This part joins a gearmotor's shaft to a rover's sprocket and fixes the sprocket's place along the axle. Datum: the face where the sprocket's metal centre seats; outward is plus.

- Shaft: 6 mm, ending at -3.2. A flat, 5.5 mm across to the far side, covers its last 12 mm. The motor's fixed boss ends at -18.2.
- Sprocket centre: a hexagon socket 12.1 mm across flats, with 1.7 mm corner radii, from 0 to -7.0. Beyond it a 7.0 mm bore runs to +4.6, where an M4 x 8 screw with a 0.8 mm washer clamps it.
- Frame wall: outer face at -13.7, with a fixed 12.2 mm hole round the shaft.
- The sprocket comes off often; the hub stays on the shaft.
- Torque: 0.36 N m in turns, 1.6 N m stalled.
- 2,000 a year.

Space along the axle is short, so each step of this turned aluminium 6061 piece does one job.

- The bore is 13.7 mm deep with a flat floor. Pushed on until the floor meets the shaft's end, the hub is in place without measuring, 1.3 mm clear of the boss.
- A 10 mm neck reaches through the wall, 1.1 mm clear all round, for more grip on the shaft.
- The 15.5 mm collar stays 0.8 mm off the wall. It holds an M3 set screw at -10, over the flat, so the hub stays when the sprocket comes off.
- The 12 mm hexagon carries the torque. Its corners are turned to 13.2 mm to clear the socket's radii.
- A 6.8 mm spigot carries the M4 thread. It ends 0.4 mm below the clamped face, so the screw pulls the sprocket against the shoulder.

Repeated stalls load the single set screw hard, and need a test.

The model, in CadQuery:

```python
"""Hub. 6 mm bore with a flat floor, 12 mm hexagon, M4 in the end; the shoulder is z = 0 and the set screw lies along +x"""

import cadquery as cq

PLATE_GAP = 6.4
HEX = 12.0  # 12 mm hexagon wheel drive
HUB_D, HUB_L, HUB_HEX_L, HUB_COLLAR_D = 13.2, 16.9, 7.2, 15.5
HUB_SPIGOT_D, HUB_SPIGOT_L = 6.8, 4.2
HUB_NECK_D, HUB_NECK_L = 10.0, 4.0  # it reaches through the wall, for a longer hold on the shaft
SET_SCREW_Z = -10.0  # in the collar, where a key reaches it between wall and sprocket
ADAPTER_WEB = 1.4
LEAD_IN = 0.4
SHAFT_D = 6.0
SHAFT_L = 21.0
SEAT_T = 9.0  # sets the gearhead back, so that its shaft ends short of the centre screw
FRAME_W = 203.2
SHEET_T = 1.52  # 16 gauge
TRACK_Y = 113.5
MOTOR_Y = FRAME_W / 2 - SHEET_T - SEAT_T  # the gearheads' faces
HUB_Y = TRACK_Y + PLATE_GAP / 2 - ADAPTER_WEB  # the hubs' shoulders
HUB_BORE_L = MOTOR_Y + SHAFT_L - (HUB_Y - HUB_L)  # the bore's floor stops on the shaft's end, which places the sprocket

bore, bore_end, collar_end = SHAFT_D / 2, HUB_BORE_L - HUB_L, HUB_NECK_L - HUB_L
hub = (
    cq.Workplane("XZ")
    .polyline([
        (2, HUB_SPIGOT_L), (2, bore_end), (bore, bore_end), (bore, LEAD_IN - HUB_L), (bore + LEAD_IN, -HUB_L),
        (HUB_NECK_D / 2 - LEAD_IN, -HUB_L), (HUB_NECK_D / 2, LEAD_IN - HUB_L), (HUB_NECK_D / 2, collar_end),
        (HUB_COLLAR_D / 2 - LEAD_IN, collar_end), (HUB_COLLAR_D / 2, collar_end + LEAD_IN),
        (HUB_COLLAR_D / 2, -HUB_HEX_L), (HUB_D / 2, -HUB_HEX_L),
        (HUB_D / 2, -1), (HUB_D / 2 - 1, 0), (HUB_SPIGOT_D / 2, 0),
        (HUB_SPIGOT_D / 2, HUB_SPIGOT_L - LEAD_IN), (HUB_SPIGOT_D / 2 - LEAD_IN, HUB_SPIGOT_L),
    ])
    .close()
    .revolve(360, (0, 0, 0), (0, 1, 0))
)
hex_cutter = (
    cq.Workplane("XY")
    .circle(HUB_D)
    .polygon(6, HEX, circumscribed=True)
    .extrude(-HUB_HEX_L)
)
set_screw = cq.Workplane("YZ", origin=(0, 0, SET_SCREW_Z)).circle(3 / 2).extrude(HEX)  # M3

result = hub.cut(hex_cutter).cut(set_screw)
```
